- Turns a gear motor's rotation into the slow pull of a roughness tester's slide.
- Datum: front face of the front bearing; x runs toward the motor.
- Two ball bearings, 3 mm bore and 2.5 wide, at x = 0 and x = 38. The front one must take thrust both ways; at the rear one the screw must float 0.2 mm each way.
- Nut: 10 mm long, travels from x = 5–15 to x = 26–36. Its thread will follow this part's.
- Coupling: 3.02 mm bore from x = 40.7, M2 set screw at x = 43.4. Its flexing slits begin at x = 45.95 and must stay free.
- A plate closes the space at x = -4.
- Motor: 120 rpm, 15 mNm. Wanted: 1 mm/s, and no creep with the power off. Reckon with 15% thread efficiency.
- Light grease, for life. 10,000 needed yearly.

At 120 rpm, or two turns a second, 1 mm/s needs a 0.5 mm lead: M4 x 0.5. Its lead angle is only about 2.5°, so friction locks it and no brake is needed.

The thread runs from x = 2.5 to 37.8, past both ends of the nut's travel. In front its end is a shoulder against the bearing's inner ring, and an M2 nut clamps the ring from the other side. The journal stops 0.8 mm inside the ring, so the nut presses on the ring and not on the journal.

At the rear the thread ends 0.2 mm before the bearing, so heat cannot jam the screw between the two.

A stalled motor gives 0.015 x 2π / 0.0005 x 15% = 28 N. In the 1.5 mm relief behind the M2 thread that is 16 MPa.

A flat 0.5 mm deep takes the coupling's set screw, and the end stops 0.25 mm before the slits.

It is turned from 303, which cuts cleanly. The 2.995 mm journals are ground in one holding, so they run true together.

The model, in CadQuery:

```python
"""Feed screw. z is the brief's x + 8, and runs toward the motor: M2 end with its relief, front journal, M4 x 0.5 thread, rear journal with a flat for the coupling."""

import cadquery as cq

FEED_D = 4
FEED_END_D = 2
FEED_END_L = 3
FEED_RELIEF = (1.5, 0.9)
BEARING_X = (8, 46)
BEARING_BORE = 3
BEARING_W = 2.5
BEARING_FLOAT = 0.2
COUPLING_SCREWS = [(2.7, 1), (9.7, 0.75)]  # place along it, height of the shaft's flat
BEARING_END_X = BEARING_X[1] + BEARING_W
COUPLING_X, FEED_THREAD_X = BEARING_END_X + BEARING_FLOAT, (BEARING_X[0] + BEARING_W, BEARING_X[1] - BEARING_FLOAT)
FEED_X, FEED_SEAT_X, FEED_JOURNAL = (BEARING_X[0] - FEED_END_L, COUPLING_X + 5), BEARING_X[0] + 0.8, BEARING_BORE - 0.005  # g5

(front, end), tip, r, crest = FEED_X, FEED_END_D / 2, FEED_JOURNAL / 2, FEED_D / 2
seat, (start, stop) = FEED_SEAT_X, FEED_THREAD_X

screw = (
    cq.Workplane("XZ")
    .polyline([
        (0, front), (tip - 0.2, front), (tip, front + 0.2),
        (tip, seat - FEED_RELIEF[1]), (FEED_RELIEF[0] / 2, seat - FEED_RELIEF[1]), (FEED_RELIEF[0] / 2, seat),
        (r - 0.2, seat), (r, seat + 0.2), (r, start),
        (crest, start), (crest, stop),
        (r, stop), (r, end - 0.2), (r - 0.2, end), (0, end),
    ])
    .close()
    .revolve(360, (0, 0), (0, 1))
)

flat = cq.Workplane("XY", origin=(-crest, -crest, COUPLING_X + 1)).box(
    crest - COUPLING_SCREWS[0][1], 2 * crest, end - COUPLING_X - 1, centered=False
)

result = screw.cut(flat)
```
